Cables screw on to a servo motor through M23 plugs. This part is the motor's half of that thread, and holds the insulating insert with the contacts. Distances start at the face of the zinc hood that carries it, positive toward the plug.

- Hood: 20 mm bore, 7.5 mm deep. The part is held in it, against the hood's face, and must leave the last 2 mm of the bore free for the insert's latches.
- Plug: M23 × 1 nut, threaded up to 10 mm; the rim lies at 16.8 mm. A 20.5 × 1.5 mm O-ring behind the thread seals the nut.
- Insert: 19.84 mm body resting on a step at 4 mm, and a 16.9 mm skirt behind it. Its latches hook behind the part's rear end, and its key is 1.8 mm wide and reaches 9.25 mm radius.
- In the power connector, an earthing spring presses on the inside at −4.5 mm.
- Load: 150 N across, at 10 mm.
- Oil mist and washing water, IP65.
- Yearly need: 20,000.

Everything but the keyway and the knurl is round, and the thread must run true to the bore, so the part is turned from brass tube. Brass threads cleanly and conducts for the earthing spring. Nickel plating protects it.

The bore is 20 mm down to the step at 4 mm and 17.5 mm behind it. The step carries the insert, and it also makes the spigot possible: a straight 20 mm bore would leave no wall in a 19.9 mm spigot. With the step there are 1.2 mm, or about 0.55 mm at the keyway.

The spigot is 5.5 mm long, with a 0.6 mm lead-in. A smooth one with 0.08 mm of press would be squeezed by up to 0.08 / 20 = 0.4%, and more at the keyway, while brass yields at about 0.3%; it would also leave the joint without a sure seal against water. So the spigot is 19.9 mm across and has a coarse straight knurl, 20.08 mm over its 12 sharp crests, which bite 0.04 mm into the zinc. They are 0.05 mm wide at the hood's bore, and zinc gives way at about 900 MPa, so the mean stress in the wall at the keyway is at most 12 × 0.05 × 900 / (2π × 0.55) = 156 MPa, about half of what half-hard brass bears. The knurl is rolled before the bore is finished, while the wall is still thick.

The spigot is pressed in with an oil-resistant epoxy sealant, which fills the 0.05 mm gap between the crests and closes the joint for IP65. It goes on the front half only, so that the hood wipes the surplus toward its face and not to the latches. Bending is highest at the spigot's root: 150 × 10 × 9.95 / 3,094 = 4.8 MPa, leaving the small keyway aside.

The O-ring groove, 20.6 mm across and 2 mm wide, sits behind the thread and over the narrow bore, where 1.55 mm of wall remains, or about 0.9 mm at the keyway. Ahead of the thread the outside drops to 21.6 mm, so the nut slides over before it engages. A 2 mm keyway, broached 0.6 mm deep into the narrow bore, stops the insert from turning.

CAD program (build123d, mm):

```python
"""Shell."""

from build123d import *

THREAD_D, SHELL_L, SHELL_NOSE, THREAD_END, SHELL_BORE = 23, 16.8, 21.6, 10, 20
SHELL_SPIGOT = 20
SHELL_FIT = 0.08  # press, over the crests of the knurl
KNURL_CRESTS, KNURL_D = 12, 19.9  # a straight knurl; sealant fills the gap between its crests
SHELL_BACK = -5.5
SHELL_THROAT = 17.5
SHELL_STEP = 4
KEY_W, KEY_R = 2, 9.35  # keyway that keeps the insert from turning
PLUG_GROOVE = (10.3, 0.8, 2.8)
SHELL_OUTLINE = [(SHELL_NOSE / 2 - 0.2, SHELL_L), (SHELL_NOSE / 2, SHELL_L - 0.2), (SHELL_NOSE / 2, THREAD_END), (THREAD_D / 2, THREAD_END - 0.7),
                 (THREAD_D / 2, 0), ((SHELL_SPIGOT + SHELL_FIT) / 2, 0),
                 ((SHELL_SPIGOT + SHELL_FIT) / 2, SHELL_BACK + 0.6), (SHELL_SPIGOT / 2 - 0.2, SHELL_BACK)]
SHELL_INSIDE = [(SHELL_BORE / 2, SHELL_L), (SHELL_BORE / 2, SHELL_STEP), (SHELL_THROAT / 2, SHELL_STEP), (SHELL_THROAT / 2, SHELL_BACK)]


def spun(outline):
    """An outline of (radius, z) turned about z."""
    with BuildPart() as part:
        with BuildSketch(Plane.XZ):
            Polygon(*outline, align=None)
        revolve(axis=Axis.Z)
    return part.part


def ring(bore, d, z0, z1):
    return spun([(bore / 2, z0), (d / 2, z0), (d / 2, z1), (bore / 2, z1)])


def groove(r, z0, z1):
    """What a groove to radius r takes off the outside."""
    return ring(2 * r, 2 * r + 6, z0, z1)


def knurl_gaps():
    """What lies between the sharp crests of the spigot's knurl."""
    foot, tip = KNURL_D / 2 - 0.05, (SHELL_SPIGOT + SHELL_FIT) / 2 + 0.01
    with BuildPart() as part:
        with BuildSketch(Plane.XY.offset(SHELL_BACK)):
            Circle(THREAD_D)
            Circle(KNURL_D / 2, mode=Mode.SUBTRACT)
            with PolarLocations(0, KNURL_CRESTS, 180 / KNURL_CRESTS):  # the keyway lies midway between two crests
                Polygon((foot, -0.075), (tip, 0), (foot, 0.075), align=None, mode=Mode.SUBTRACT)
        extrude(amount=-SHELL_BACK)
    return part.part


with BuildPart() as part:
    add(spun(SHELL_OUTLINE + SHELL_INSIDE[::-1]))
    add(groove(*PLUG_GROOVE), mode=Mode.SUBTRACT)
    add(knurl_gaps(), mode=Mode.SUBTRACT)
    Box(KEY_R, KEY_W, 2 * SHELL_L, align=(Align.MIN, Align.CENTER, Align.CENTER), mode=Mode.SUBTRACT)

result = part.part
```
